- Hand lever that locks a folding drone arm. Swinging it shut draws a roller behind a fixed lip on the frame.
- Datum: centre of the arm's inboard end; x along the arm, y toward the fold pin, z along the fold axis.
- Pivot: a 6 mm pin at (-30.5, -45.5), held in a fork that is 52 mm wide inside.
- Roller: 10 mm across, 37 mm long, on a 5 mm pin at (-12, -38).
- A finger trigger, 23.6 mm wide, turns on a 4 mm pin at (72, -52). Its spring, 5.6 mm outside, pushes off this lever at x = 90 and is 13 mm long when fitted; its other end sits at y = -45.
- The arm's body fills y > -31. Four things reach past that into the shut lever. Two go to y = -42: the frame's lip, 34 mm wide, at x = -9 to 0, and the arm's eye that the trigger hooks into, 22 mm wide, at x = 69 to 74. The boss of the arm's stop screw, 12 mm wide there, goes to y = -34.5 at x = 0 to 24. The frame's sensor, which faces the roller, goes to y = -35.5 at x = -22 to -12, and lies 10 to 18 mm from the middle, on either side.
- It opens 60° and must stop there against the fork, whose two cheeks, about 5 mm thick, end at y = -56.3 near x = -39.
- Load: 100 N by hand at the tip.
- Gloves, mud, spray. 8,000 a year.

The roller sits 20 mm from the pivot and the tip 148 mm, so the hand has about 7 to 1 before the toggle adds its own gain.

The lever is a channel open toward the arm: a 3 mm back at y = -61 and two side walls about 5 mm thick. The channel houses roller, trigger and spring, and it leaves an A380 die without side cores. It is 50 mm wide at the pivot, to fill the fork, and narrows to 34 mm at the tip, where the trigger needs less room and a hand closes round it.

The 6.1 mm pivot holes turn on their pin. The roller's and trigger's holes are reamed to size, to hold their pins. A small peg on the back centres the spring.

A cross bar behind the pivot reaches past the side walls. Its bevelled ends land flat on the fork at 60°, so the stop needs no extra part.

CAD program (build123d, mm):

```python
"""Lock lever."""

from collections import namedtuple
from functools import cache
from math import cos, radians, sin, tan
from build123d import *

DRAFT = 1.0
PITCH = {3: 0.5, 4: 0.7, 5: 0.8, 6: 1.0, 8: 1.25, 10: 1.5, 12: 1.25}
BUTT_HALF = 31
ROLLER_AT = (-12, -38)
TOGGLE = 20
TOGGLE_ANGLE = 22
LEVER_OPEN = 60
LEVER_BACK, LEVER_WALL, LEVER_END, LEVER_HEEL = -61, 3, 118, 4
TRIGGER_AT = (72, -52)
SPRING_X = 90
LEVER_PIN_D = 6
ROLLER_PIN_D = 5
TRIGGER_PIN_D = 4
Y = Vector(0, 1, 0)
Z = Vector(0, 0, 1)
SIDES = (-1, 1)


def polar(r, angle, about=(0, 0)):
    return about[0] + r * cos(radians(angle)), about[1] + r * sin(radians(angle))


def around(points):
    """A closed outline from its half."""
    return [*points, *[(p[0], -p[1], *p[2:]) for p in reversed(points)]]


def facing(at, along):
    """A place at a point, its z axis against the given direction."""
    along = Vector(along).normalized()
    return Location(Plane(at, along.cross(Y if abs(along.Y) < 0.9 else Z), -along))


LEVER_AT = polar(-TOGGLE, TOGGLE_ANGLE, ROLLER_AT)


def lean(length, angle=DRAFT):
    return length * tan(radians(angle))


CUT = Mode.SUBTRACT
KEEP = Mode.INTERSECT
Drilled = namedtuple("Drilled", "at along d depth kind", defaults=["plain"])  # kind: plain, blind, ream, tap, blind tap


def at_y(y):
    return Plane.XZ.offset(-y)


def outline(points, plane=Plane.XY, r=0):
    """A sketch through corners (u, v) or (u, v, radius)."""
    if sum(a[0] * b[1] - a[1] * b[0] for a, b in zip([points[-1], *points], points)) < 0:
        points = points[::-1]
    corners, runs = [Vector(*p[:2]) for p in points], []
    for k, (p, c) in enumerate(zip(points, corners)):
        radius = p[2] if len(p) > 2 else r
        a, b = (corners[k - 1] - c).normalized(), (corners[(k + 1) % len(corners)] - c).normalized()
        half = radians(a.get_angle(b)) / 2
        runs.append([c + a * radius / tan(half), c + (a + b).normalized() * radius * (1 / sin(half) - 1), c + b * radius / tan(half)] if radius else [c])
    edges = []
    for last, run in zip([runs[-1], *runs], runs):
        if (run[0] - last[-1]).length > 1e-6:
            edges.append(Edge.make_line(last[-1], run[0]))
        if len(run) == 3:
            edges.append(Edge.make_three_point_arc(*run))
    return plane.from_local_coords(Face(Wire(edges)))


def rectangle(u0, u1, v0, v1, plane=Plane.XY, r=0):
    return outline([(u0, v0), (u1, v0), (u1, v1), (u0, v1)], plane, r)


def circle(d, at=(0, 0), plane=Plane.XY):
    return Face(Wire.make_circle(d / 2, Plane(plane.from_local_coords(tuple(at[:2])), plane.x_dir, plane.z_dir)))


def pull(sketches, by, draft=0.0, mode=Mode.ADD):
    """Extrudes by a vector, narrowing by the draft."""
    faces = [f if f.normal_at().dot(by) > 0 else -f for f in (sketches if isinstance(sketches, list) else [sketches])]
    return extrude(faces, by.length, taper=draft, mode=mode)


def through(sketch, half, mode=Mode.ADD):
    return extrude(sketch.translate(sketch.normal_at() * -half), 2 * half, mode=mode)


def pilot_depth(hole):
    return hole.depth + (3 * PITCH[hole.d] + 0.3 * hole.d if hole.kind == "blind tap" else 0.3 * hole.d if hole.kind == "blind" else 0)


def drill(holes):
    cutters = []
    for hole in holes:
        tip = hole.d - PITCH[hole.d] if hole.kind == "blind tap" else 0
        rest = [(tip / 2, hole.depth), (tip / 2, pilot_depth(hole) - 0.3 * tip)] if tip else []
        section = outline([(0, -0.3), (hole.d / 2, -0.3), (hole.d / 2, hole.depth), *rest, (0, pilot_depth(hole))], Plane.XZ)
        cutters.append(facing(hole.at, -hole.along) * Solid.revolve(section, 360, Axis.Z))
    add(cutters, mode=CUT)


HEEL = LEVER_HEEL + 1.3, LEVER_BACK + LEVER_WALL - LEVER_AT[1]
LEVER_SPINE = [(LEVER_AT[0] - 7.5, LEVER_AT[1] - 4), (LEVER_AT[0] + LEVER_HEEL, LEVER_BACK), (LEVER_END, LEVER_BACK)]
LEVER_HOLES = [Drilled((*LEVER_AT, 25), -Z, LEVER_PIN_D + 0.1, 50), *[Drilled((*ROLLER_AT, 25 * s), Z * -s, ROLLER_PIN_D, 6, "ream") for s in SIDES], *[Drilled((*TRIGGER_AT, 17.2 * s), Z * -s, TRIGGER_PIN_D, 6, "ream") for s in SIDES]]


@cache
def lock_lever_casting():
    heel = LEVER_AT[0] + LEVER_HEEL
    with BuildPart() as lever:
        pull(outline(around([(-50, 25.2), (10, 25.2), (58, 17.2), (130, 17.2)]), at_y(LEVER_BACK)), Y * 32, DRAFT)
        pull(outline(around([(-60, 20), (8, 20), (57, 12.6), (140, 12.6)]), at_y(LEVER_BACK + 33)), Y * (LEVER_WALL - 33), DRAFT, CUT)
        through(outline([*LEVER_SPINE, (LEVER_END - 0.3, -51, 3), (66, -41), (6, lean(6) - BUTT_HALF), (0, -BUTT_HALF), (-18, -31.6, 5), (LEVER_AT[0] - 7, -39, 5)]), 30, KEEP)
        with BuildPart():  # a cross bar, whose bevelled ends stop it on the fork
            for s in SIDES:
                pull(rectangle(heel, heel + 12, -31, 31, at_y(LEVER_BACK), 1), Y * s * LEVER_WALL, DRAFT)
            split(bisect_by=Plane(Vector(LEVER_AT) + HEEL, z_dir=Vector(polar(1, 90 + LEVER_OPEN))), keep=Keep.BOTTOM)
        pull(circle(4, (SPRING_X, 0), at_y(LEVER_BACK + LEVER_WALL)), Y * 2.5, 5)
    return lever.part


with BuildPart() as lever:
    add(lock_lever_casting())
    drill(LEVER_HOLES)

result = lever.part
```
